The pin stands upright in an aluminium plate and carries a belt idler that turns on it. The plate is 10 mm thick and has a reamed 6 H7 hole; call its upper face z = 0.

Two 696 bearings, bore 6 and 5 mm wide, sit on the pin with a 5 mm spacer between them. This 15 mm stack must be centred on the belt at z = 10. The inner rings stand still, and only they may be touched: they reach to about 8.8 mm in diameter. A standard 6 mm circlip to DIN 471 closes the stack at the top.

The belt pulls with a steady 300 N, always in the same direction. The pin must stay put in the plate for life, while the bearings should go on by hand. Yearly need: 1,000.

Two fits on one nominal 6 mm decide this pin. The lower 9.5 mm is 6.03 mm in diameter and is pressed into the plate. The upper part is 5.99 mm, so the bearings slide on; a sliding fit is allowed, since the load doesn't turn relative to the inner rings.

The stack starts at 10 − 7.5 = 2.5 mm, so a collar of that height carries it. At 8.5 mm diameter the collar touches the inner ring only, and its underside also stops the pin at the right depth. The circlip's groove begins at z = 17.5, is 0.8 mm wide and 5.7 mm in diameter.

Bending is greatest at the plate's face: 300 N × 10 mm over 21.5 mm³ is 139 MPa. C45 steel carries that steadily with a good margin. The pin is turned in two holdings, one for each end, and blackened, which hardly changes the fits.

CAD program (build123d, mm):

```python
"""Idler pin. From the underside of its collar."""

from build123d import *

BELT_Z = 39
IDLER_BEARING = (6, 15, 5)  # 696
PIN_D = 5.99
SPACER_L = 5
IDLER_STACK = 2 * IDLER_BEARING[2] + SPACER_L
PIN_PRESS_D, PIN_PRESS_L, PIN_COLLAR_D, PIN_GROOVE_D, PIN_GROOVE_W, PIN_TIP = 6.03, 9.5, 8.5, 5.7, 0.8, 1  # groove to DIN 471
ROOM_Z = 19
PLATE_T = 10

r, collar = PIN_D / 2, BELT_Z - IDLER_STACK / 2 - ROOM_Z - PLATE_T
groove = collar + IDLER_STACK
top = groove + PIN_GROOVE_W + PIN_TIP
with BuildPart() as pin:
    with BuildSketch(Plane.XZ):
        Polygon((0, -PIN_PRESS_L), (PIN_PRESS_D / 2 - 0.3, -PIN_PRESS_L), (PIN_PRESS_D / 2, 0.8 - PIN_PRESS_L), (PIN_PRESS_D / 2, 0), (PIN_COLLAR_D / 2, 0),
                (PIN_COLLAR_D / 2, collar), (r, collar), (r, top - 0.3), (r - 0.3, top), (0, top), align=None)
        with Locations((PIN_GROOVE_D / 2, groove)):
            Rectangle(r, PIN_GROOVE_W, align=Align.MIN, mode=Mode.SUBTRACT)
    revolve(axis=Axis.Z)

result = pin.part
```
